This housing carries the fifth joint's drive and hangs it from the fourth joint. Datum: drive axis z crosses port axis x; lid at +z.

- Gear: Ø58 H7 seat against a face at z −8.15; six M3 screws on Ø50 from 30°, and inside them an O-ring 42 × 1 on that face, which keeps the grease from their threads, as these run through to the motor's side; Ø2 dowel on Ø53.5 at 180°. It slides in from the end face, z −42.35.
- Shaft seal Ø21 × 3 from z −10.45. Front bearing Ø21 × 4 from −5.85, pressed toward the gear with up to 46 N, 16 from the gear and 30 from the bearings' preload.
- Stator Ø40 × 8 from z −0.65, bonded. Its axis and the bearing's lie in a zone Ø0.02 mm round the gear seat's.
- Rear carrier on z 12.95, five M2.5 on Ø49 at 60° to 300°.
- Port mouth x 60.7: spigot Ø56 × 7.5, six M3 countersunk screws 3.65 behind the mouth, under a rubber ring Ø63 × 7; Ø2 dowel toward the lid.
- Lid rim Ø64, on a plane through z 19 rising 23° toward the port.

Wires run from lid to port. Torque 11 N m. Splashes. 3,000 a year.

Gear, motor and wires each need a room that opens a different way, so I cast the body in A380 with cores from output end, lid end and port. Three thousand a year pays for the die. Walls are about 2.5 mm, and 4.4 to 4.9 mm along the port, with 1.5° of draft, and the machined faces have 0.5 mm of stock.

A bulkhead parts the grease from the motor. It is 5 mm thick where the gear screws enter. Between seal and front bearing I leave a 1.6 mm shoulder, which takes the 46 N.

Only the last 7 mm of the gear bore is true to Ø58. The rest is Ø58.4, so the gear drops in freely and is centred at the foot. The stator sits in a sleeve 2.5 mm thick, and three ribs tie the carrier's screw bosses at 120°, 180° and 240° to the outer wall. The two ribs at 60° and 300° end in the port's opening, almost free of that wall, and stand on the bulkhead and the sleeve. Outside that sleeve the wires drop to the port.

At the port's mouth the outside steps down to Ø61, so the rubber ring has a bed over the countersunk holes. That leaves 2.5 mm round the spigot.

The part in build123d (millimetres):

```python
"""Long port housing."""

import math
from functools import cache
from build123d import *

WRIST_1_OFFSET = 104.05
WRIST_2_OFFSET = 85.35
PITCH = {2: 0.4, 2.5: 0.45, 3: 0.5, 4: 0.7, 6: 1}
CLEARANCE = {2.5: 2.9, 3: 3.4, 4: 4.5, 6: 6.6}
SUNK_HEAD = {3: 5.6, 4: 7.5}  # DIN 965 with Torx T10 and T20
DOWEL = 2
DOWEL_HOLE = 3.7
SHIM_RING = {15: 21, 20: 28}  # DIN 988
CONNECTORS = {"Large power": (2, 3, 10, 12), "Medium power": (2, 2.5, 5.5, 8), "Small power": (2, 2, 5.5, 5), "Data": (3, 1.25, 5.5, 1),
              "Heavy motor": (3, 2.5, 10, 8), "Light motor": (3, 2, 5.5, 5), "Brake": (2, 1.25, 4, 1), "Signal": (8, 2, 5.5, 5)}
SEAM = 1  # between a housing and the link that its output turns
BAND = 1  # by which a flat ring stands over its neck
BAND_STRETCH = 1.3  # by which its bore is moulded under the neck, 1.5 to 2.1 %
LID_SLOPE = 23
POST_ANGLES = (60, 180, 300)  # lid screws, from the side port
LIMITER_WALL = 0.4
LEAD_IN = 0.4
PLAY = 0.04  # on pilots and bonded seats
DRAFT, STOCK = math.tan(math.radians(1.5)), 0.5  # die castings
FIT = 0.01  # on the short pilots of output bearing and bearing carrier, and on the wire tube
GEAR_SEAT = 7
GEAR_RELIEF = 0.4
PULLER_ANGLES = (75, 255)
KEY_NOTCH = 3
CARRIER_ANGLES, SPLINE_DOWEL_ANGLE = (120, 240), 195
SLEEVE_WALL, FLOOR = 2.5, 3  # round and under the motor
SHOULDER = 1.6
LIP = 0.8
PRELOAD_GAP = 0.8
SPACER, BRAKE_PLATE, LINING, BRAKE_GAP, BRAKE_SHIM, BRAKE_WELL = 2, 0.5, 0.8, 1, 0.3, 1  # slip clutch of the brake, sunk into the bearing carrier
STAR = 1
SOLENOID = 13
COIL_LEAD_ANGLE = -40
SHELF0 = SPACER - BRAKE_WELL - LIP - PRELOAD_GAP + BRAKE_PLATE + LINING + STAR + 0.5
BRACKET_FOOT = 3.3
BRACKET_BACK = 8.3
BRACKET_SCREWS = [(x, (BRACKET_FOOT + BRACKET_BACK) / 2) for x in (-4.5, 4.5)]
TUBE_NOSE = 0.8
TUBE_TAPER = math.tan(math.radians(20))
FLAT_PLAY = 0.2  # by which a motor shaft's flats are under those of its wave generator
BOARD = 1.6
BOARD_DOWEL_ANGLES = (45, 195)
READ_HEAD, READ_HEIGHT, READ_GAP = 4, 1, 0.5
ENCODER_RING = 3
RING_LIP = 0.5
DIMPLE_LOW = 0.15
OUTPUT_RING = 3
TONGUE_HEAD = 1.2
WIRE_TIE_WIDTH = 2.5
BEND = 3.7  # bend radius of a wire, in diameters
DATA_WIRE = 0.8


def circle(diameter, angles):
    """Points on a bolt circle."""
    return [(diameter / 2 * math.cos(math.radians(a)), diameter / 2 * math.sin(math.radians(a))) for a in angles]


def spread(count, start=0):
    return [start + 360 * k / count for k in range(count)]


def row(pitch, count=4):
    """Offsets of wires or contacts that lie side by side."""
    return [pitch * (k - (count - 1) / 2) for k in range(count)]


class Module:
    """One size of joint module. Its origin is where the side port (+x) meets the axis; the lid is at +z, the output at -z."""

    def __init__(j, **sizes):
        vars(j).update(sizes)
        j.face = -j.output_end
        j.neck = j.band_d - 2 * BAND
        j.band_bore = j.neck - BAND_STRETCH
        j.seam_angles = spread(j.seam_screws, 180 / j.seam_screws)
        j.seam_depth = j.band - SUNK_HEAD[j.screw] / 2 - 0.55  # from a port's mouth to its screws
        j.port_depth = j.band + 0.5
        j.rim_low = j.lid_seam - j.r * math.tan(math.radians(LID_SLOPE))
        # levels along the axis, from the output to the lid
        j.flange0 = j.face - SEAM - j.port_depth
        j.race0, j.ring0 = j.face + 0.5, j.face + 1
        j.case0 = j.ring0 + j.roller_width
        j.spline0 = j.case0 + j.cup_length
        j.spline1 = j.spline0 + j.spline_width
        j.wall0 = j.spline1 + j.small_screw + 0.5
        j.wall1 = j.wall0 + j.screw + 2
        j.seal0 = j.spline1 + 0.7
        j.seal1 = j.seal0 + j.seal_width
        j.front0 = j.seal1 + SHOULDER
        j.front1 = j.front0 + j.ball_width
        j.stack0 = j.front1 + 1.2
        j.stack1 = j.stack0 + j.stack
        j.carrier0 = j.stack1 + j.coil + j.coil_room
        j.carrier1 = j.carrier0 + j.carrier
        j.lip0 = j.carrier1 - BRAKE_WELL - LIP
        j.rear1 = j.lip0 - PRELOAD_GAP
        j.rear0 = j.rear1 - j.ball_width
        j.plate0 = j.rear1 + SPACER
        j.star0 = j.plate0 + BRAKE_PLATE + LINING
        j.pin0 = j.carrier1 + SHELF0
        j.spring0 = j.star0 + STAR + LINING + BRAKE_PLATE
        j.clip0 = j.spring0 + BRAKE_GAP + BRAKE_SHIM
        j.board0 = j.carrier1 + j.lower_post
        j.board1 = j.board0 + BOARD
        j.motor_ring0, j.output_ring0 = j.board0 - READ_HEIGHT - READ_GAP - ENCODER_RING, j.board1 + READ_HEIGHT + READ_GAP
        j.shaft0, j.shaft1 = j.spline0 - 3, j.motor_ring0 + ENCODER_RING - RING_LIP
        j.steady0, j.dimple = j.motor_ring0 - j.tube_ball_width, j.motor_ring0 + ENCODER_RING / 2 - DIMPLE_LOW
        j.tube1 = j.output_ring0 + OUTPUT_RING
        j.boss0, j.bridge0 = j.board1 + j.upper_post, j.board1 + j.bridge_post
        j.gear_seat0, j.rim_groove0, j.tube_groove0 = j.wall0 - GEAR_SEAT, j.ring0 + 3, j.race0 + 1.6
        # across the axis
        j.lip_bore, j.cam_flats = math.ceil(j.ball_race + 1), j.shaft - 1
        j.tube_journal = j.tube - FIT  # slides in its steady bearing, and so leaves the motor shaft to its preload
        j.flats, j.tube_tip = j.cam_flats - FLAT_PLAY, j.tube_journal - 2 * TUBE_NOSE * TUBE_TAPER
        j.journal, j.tube_seat = j.shaft + 0.006, j.tube_ball - 0.01  # k5, M6
        j.tube_race, j.shaft_bore, j.tube_seal, j.output_ring = j.tube + 1.4, j.tube + 2, j.tube + 4, j.tube + 13
        j.wear_bore, j.wear_d = j.spigot + 0.3, j.band_d + 1
        j.gear_bore, j.brake_well = j.gear_d + GEAR_RELIEF, SHIM_RING[j.shaft] + 1
        j.limiter = CLEARANCE[j.small_screw] + 2 * LIMITER_WALL
        j.star_bore, j.star_hub = j.shaft + 0.2, j.shaft + 5
        j.board_d = 2 * j.r - 8
        j.pin_r = j.posts / 2 - 5
        j.bracket_screws = [(x, j.pin_r + y) for x, y in BRACKET_SCREWS]
        j.gear_screws = circle(j.gear_circle, spread(6, 30))
        j.blind = j.gear_circle < j.stator + 2 * SLEEVE_WALL  # the long screws cross the grease room, and end under the motor sleeve
        j.spline_screws = circle(j.spline_circle, spread(j.spline_count))
        j.cup_screws = circle(j.cup_circle, spread(6))
        j.flange_screws = circle(j.flange_circle, spread(6, 30))
        j.post_points, j.carrier_screws = circle(j.posts, POST_ANGLES), circle(j.posts, CARRIER_ANGLES)
        j.gear_dowel, j.flange_dowel = circle(j.gear_d - 4.5, [180]), circle(j.flange_circle, [180])
        j.pullers, j.board_dowels = circle(j.gear_circle, PULLER_ANGLES), circle(j.posts, BOARD_DOWEL_ANGLES)
        j.spline_dowel = circle(j.spline_circle, [SPLINE_DOWEL_ANGLE])
        j.gear_head = j.wall1 - j.gear_screw
        j.flange_head = j.flange0 + j.screw + 0.5
        _, j.plug_pitch, j.plug_height, j.amps = CONNECTORS[j.motor_connector]
        j.power = j.name + " power"
        _, j.bus_pitch, _, j.bus_amps = CONNECTORS[j.power]
        j.wire_way, j.notch = j.r - 6, 11 * j.plug_pitch
        j.carrier_notch, j.board_notch = j.wire_way - 3, j.wire_way - 2
        j.board_bore, j.board_hole = j.tube + 2, j.small_screw + 0.2
        j.output_heads, (j.motor_head,) = circle(j.output_ring - READ_HEAD, spread(2)), circle(j.motor_ring - READ_HEAD, [135])
        j.bend = BEND * j.wire
        j.port_plug = (j.wire_way - 2 * j.bend, 2.6 * j.plug_pitch)
        j.motor_plug = (j.wire_way - 2 * j.bend, -2.6 * j.plug_pitch)
        j.bridge_x, j.tie_x = j.carrier_screws[0][0], -j.bend - TONGUE_HEAD - WIRE_TIE_WIDTH / 2 - 0.5
        j.bundle_width, j.bundle_height = max(2 * j.tube_wire, 3 * DATA_WIRE), j.tube_wire + DATA_WIRE
        j.tube_plug = (j.bridge_x - 5.5, 0)  # the sockets' tails stand 1.6 under the board: these 5 or more outside the motor's encoder ring, the brake's 2
        (j.brake_plug,) = [(x, j.pin_r + y) for x, y in circle(SOLENOID + 8, [COIL_LEAD_ANGLE])]
        j.lead_width, j.lead_floor = 3 * j.plug_pitch + 1, j.stack1 + 0.8
        # the power and the data plug of a harness stand side by side
        j.bus = {j.power: -1.5 * CONNECTORS["Data"][1] - 1, "Data": j.bus_pitch + 1}
        j.bus_row = [middle + y for kind, middle in j.bus.items() for y in row(CONNECTORS[kind][1], CONNECTORS[kind][0])]
        j.connectors = j.bus_plugs(j.port_plug, 1) + j.bus_plugs(j.tube_plug, -1) + [(j.motor_connector, j.motor_plug), ("Brake", j.brake_plug)]

    def bus_plugs(j, at, side):
        return [(kind, (at[0], at[1] + side * middle)) for kind, middle in j.bus.items()]


SMALL = Module(
    name="Small", r=32, output_end=WRIST_2_OFFSET - SEAM - 42, port=42, band_d=63, band=7, blend=6, lid_seam=19, lid_top=40, lid_edge=9,
    wall=2.5, spigot=56, screw=3, small_screw=2.5, seam_screws=6, seam_screw=8, flange_circle=25, flange_screw=10,
    gear_d=58, gear_circle=50, gear_screw=35, race=34, roller_width=8, case_pilot=39, gear_ring=42,  # output bearing and O-ring
    gear="cup component set 11", gear_torque=(8.9, 11), spline=40, spline_width=5, spline_circle=35, spline_count=6, spline_screw=10,
    cup=28, cup_length=17.2, boss=17.5, boss_width=2.4, cup_circle=12.5, cup_screw=(2.5, 6), gear_grams=(25, 10, 13),
    stator=40, stack=8, coil=3.6, coil_room=2, stator_bore=25.5, rotor_bore=18, slots=12, poles=14, motor="0.1 N m, 1.7 A", motor_grams=(30, 30, 13),
    shaft=15, ball="6702", ball_d=21, ball_width=4, ball_race=17, seal=21, seal_width=3, waves=3, preload=30,
    tube=7, tube_ball=11, tube_ball_width=3, tube_seal_width=2, motor_ring=24,
    carrier=2.5, posts=49, lower_post=10, upper_post=8, bridge_post=7, motor_connector="Light motor", draw=1.2, wire=1.1, tube_wire=1.1,
    star_arms=2, brake_strip=0.18, brake_spring="free height 2.1, 16 N",
    rated=7, peak=9, speed=360)
LONG_PORT = WRIST_1_OFFSET - SEAM - SMALL.output_end  # wrist 2 stands further off wrist 1
UP = (Align.CENTER, Align.CENTER, Align.MIN)
CUT = Mode.SUBTRACT
ALONG_X = Location(Plane((0, 0, 0), x_dir=(0, 0, 1), z_dir=(1, 0, 0)))  # lays z along a side port
FAR = 110  # cores run out past the casting


def half_section(points):
    """A section to revolve about z, from corners (radius, z) or (radius, z, fillet)."""
    with BuildSketch(Plane.XZ) as section:
        with BuildLine():
            Polyline(*[p[:2] for p in points], close=True)
        make_face()
        for r, z, radius in (p for p in points if len(p) == 3):
            fillet(section.vertices().sort_by_distance((r, z))[0], radius)
    return section.sketch


def turned(points, mode=Mode.ADD):
    revolve(half_section(points), Axis.Z, mode=mode)


def disc(d, z0, z1, mode=Mode.ADD):
    with Locations((0, 0, (z0 + z1) / 2)):
        Cylinder(d / 2, abs(z1 - z0), mode=mode)


def cone(d0, d1, z0, z1, mode=Mode.ADD):
    (z0, d0), (z1, d1) = sorted([(z0, d0), (z1, d1)])
    with Locations((0, 0, z0)):
        Cone(d0 / 2, d1 / 2, z1 - z0, align=UP, mode=mode)


def holes(points, d, z0, z1):
    with Locations(*points):
        disc(d, z0, z1, CUT)


def run_out(m):
    """Drilled depth beyond a blind thread."""
    return 2 * PITCH[m]


def tapped(points, m, z, depth):
    """Blind threads from the face at z; depth has the sign of the way in."""
    holes(points, m, z, z + depth)
    holes(points, m - PITCH[m], z, z + depth + math.copysign(run_out(m), depth))


def thread_depth(m, screw_in):
    return screw_in + 2 * PITCH[m]


def seat(d, mouth, floor):
    """A bore with its lead-in."""
    disc(d, mouth, floor, CUT)
    cone(d + 2 * LEAD_IN, d, mouth, mouth + math.copysign(LEAD_IN, floor - mouth), CUT)


def radial(z, angles):
    """Places whose z points outward from the axis."""
    return [Pos(0, 0, z) * Rot(0, 0, a) * ALONG_X for a in angles]


def seam_port(j, mouth, key=0):
    """The socket of a connection, open to +z: neck for the flat ring, seat for the spigot, notch for its dowel, countersunk radial holes."""
    with BuildPart(mode=Mode.PRIVATE) as collar:
        disc(2 * j.r + 10, mouth - j.band, mouth + 2)
        disc(j.neck, mouth - j.band, mouth, CUT)
    add(collar.part, mode=CUT)
    seat(j.spigot, mouth, mouth - j.port_depth)
    with Locations(Rot(0, 0, key) * Pos(j.spigot / 2, 0, mouth)):
        Box(10, DOWEL + PLAY, 2 * KEY_NOTCH, mode=CUT)
    with Locations(*radial(mouth - j.seam_depth, j.seam_angles)):
        disc(j.screw + 0.2, j.spigot / 2 - 1, j.neck / 2 + 1, CUT)
        cone(SUNK_HEAD[j.screw] + 0.4, 1, j.neck / 2 + 0.1, j.neck / 2 - (SUNK_HEAD[j.screw] - 0.8) / 2, CUT)


def lid_plane(j, above=0):
    slope = math.radians(LID_SLOPE)
    return Plane((0, 0, j.lid_seam), x_dir=(math.cos(slope), 0, math.sin(slope)), z_dir=(-math.sin(slope), 0, math.cos(slope))).offset(above)


@cache
def housing_skin(j):
    """Barrel and side port with their blend, before the ends are trimmed."""
    with BuildPart() as skin:
        Cylinder(j.r, 2 * FAR, rotation=(0, 0, 180))
        Cylinder(j.band_d / 2, FAR, rotation=(0, 90, 0), align=UP)
        fillet([e for e in skin.edges() if e.geom_type not in (GeomType.LINE, GeomType.CIRCLE)], j.blend)
    return skin.part


def inner_wall(j, z):
    return (j.r - j.wall + (z - j.lid_seam) * DRAFT, z)


@cache
def gear_room(j):
    """Cored from the output end, up to the bulkhead"""
    mouth, pad, hub = j.face - STOCK, j.wall0 - STOCK, j.seal / 2 + SLEEVE_WALL
    seal, lip, seal1 = j.seal / 2 - 0.4, j.lip_bore / 2 - 0.8, j.seal1 - STOCK
    with BuildPart() as room:
        turned([(0, mouth - 2), (j.gear_bore / 2 - 0.25, mouth - 2), (j.gear_bore / 2 - 0.3 - (pad - mouth) * DRAFT, pad), (j.spline / 2 - 1, pad),
                (j.spline / 2 - 2, j.wall0), (hub + 1, j.wall0, 0.8), (hub, j.seal0), (seal, j.seal0), (seal - 0.2, seal1, 0.5), (lip + 0.1, seal1),
                (lip, j.front0 + STOCK), (0, j.front0 + STOCK)])
    return room.part


@cache
def motor_room(j):
    """Cored from the lid end: bearing hub, motor sleeve, and five ribs with screw bosses"""
    top, floor, hub = j.carrier0 + STOCK, j.wall0 + FLOOR, j.ball_d / 2 + SLEEVE_WALL
    bore, sleeve, boss = j.stator / 2 - 0.3, j.stator / 2 + SLEEVE_WALL, j.small_screw + 3
    with BuildPart() as room:
        turned([(0, j.front0 + STOCK), (j.ball_d / 2 - 0.7, j.front0 + STOCK), (j.ball_d / 2 - 0.3, j.front1), (hub - 0.2, j.front1, 0.5), (hub + 0.2, floor, 0.8),
                (bore - (top - floor) * DRAFT, floor, 0.8), (bore, top), (sleeve, top), (sleeve + (top - j.wall1) * DRAFT, j.wall1, 0.5),
                inner_wall(j, j.wall1), inner_wall(j, j.lid_top), (0, j.lid_top)])
        with Locations(*j.post_points, *j.carrier_screws):
            cone(boss + 2 * (top - j.wall1) * DRAFT, boss, j.wall1, top, CUT)
        if j.blind:
            with Locations(*circle(j.gear_circle + 1.5, spread(6, 30))):
                cone(boss + 0.4, boss, j.wall1, j.wall1 + 5, CUT)
        for start, end, height in ((sleeve - 1.5, j.posts / 2, top), (j.posts / 2, j.r, j.rim_low - 0.5)):
            with BuildSketch(Plane.XY.offset(j.wall1)):
                for angle in POST_ANGLES + CARRIER_ANGLES:
                    with Locations(Rot(0, 0, angle) * Pos((start + end) / 2, 0)):
                        Rectangle(end - start, boss - 0.8)
            extrude(amount=height - j.wall1, taper=1.5, mode=CUT)
    return room.part


@cache
def port_room(j, port):
    """Cored from the side port; it opens into the wire way round the motor sleeve"""
    mouth = port + STOCK + 2
    with BuildPart() as room:
        with Locations(ALONG_X):
            cone(j.spigot - 1.2 - 2 * mouth * DRAFT, j.spigot - 1.2, 0, mouth)
        turned([(0, -FAR), (j.r - 0.3, -FAR), (j.r - 0.3, j.wall1), inner_wall(j, j.wall1), inner_wall(j, j.lid_top), (0, j.lid_top)], CUT)
    return room.part


def cast_neck(j, mouth):
    """Stock for the neck of a port."""
    cone(j.neck + 1.1, j.neck + 0.6, mouth - j.band, mouth + STOCK)


@cache
def housing_envelope(j, port):
    with BuildPart() as body:
        add(housing_skin(j))
        split(bisect_by=lid_plane(j), keep=Keep.BOTTOM)
        split(bisect_by=Plane.XY.offset(j.face - STOCK), keep=Keep.TOP)
        split(bisect_by=Plane.YZ.offset(port - j.band), keep=Keep.BOTTOM)
        disc(j.posts + j.small_screw + 5, j.wall1, j.carrier0 + STOCK)
        with Locations(ALONG_X):
            cast_neck(j, port)
    return body.part


def lead_slot(j):
    """Where the motor leads leave the sleeve"""
    with BuildSketch() as slot:
        with Locations((j.stator / 2, j.motor_plug[1])):
            SlotCenterToCenter(6, j.lead_width)
    return slot.sketch


def carrier_thread(j):
    return thread_depth(j.small_screw, 8 - j.carrier)


def gear_thread(j):
    return thread_depth(j.screw, j.wall1 - j.wall0)


j = SMALL
port = LONG_PORT

port = port or j.port
with BuildPart() as housing:
    add(housing_envelope(j, port))
    for room in (gear_room(j), motor_room(j), port_room(j, port)):
        add(room, mode=CUT)
    # output end
    disc(2 * j.r + 2, j.face - 2, j.face, CUT)
    turned([(j.spline / 2 - 3, j.face), (j.gear_d / 2, j.face), (j.gear_d / 2, j.wall0), (j.spline / 2 - 3, j.wall0)], CUT)
    seat(j.gear_bore, j.face, j.gear_seat0)
    seat(j.seal, j.seal0, j.seal1)
    disc(j.lip_bore, j.seal0, j.front0, CUT)
    tapped(j.gear_screws, j.screw, j.wall0, gear_thread(j))
    holes(j.gear_dowel, DOWEL, j.wall0, j.wall0 + DOWEL_HOLE)
    # lid end
    disc(j.posts + j.small_screw + 5, j.carrier0, j.carrier0 + 1, CUT)
    seat(j.stator + PLAY, j.carrier0, j.stack0)
    seat(j.ball_d, j.front1, j.front0)
    tapped(j.post_points + j.carrier_screws, j.small_screw, j.carrier0, -carrier_thread(j))
    extrude(Plane.XY.offset(j.lead_floor) * lead_slot(j), amount=j.carrier0 - j.lead_floor, mode=CUT)
    # side port
    with Locations(ALONG_X):
        seam_port(j, port)

result = housing.part
```
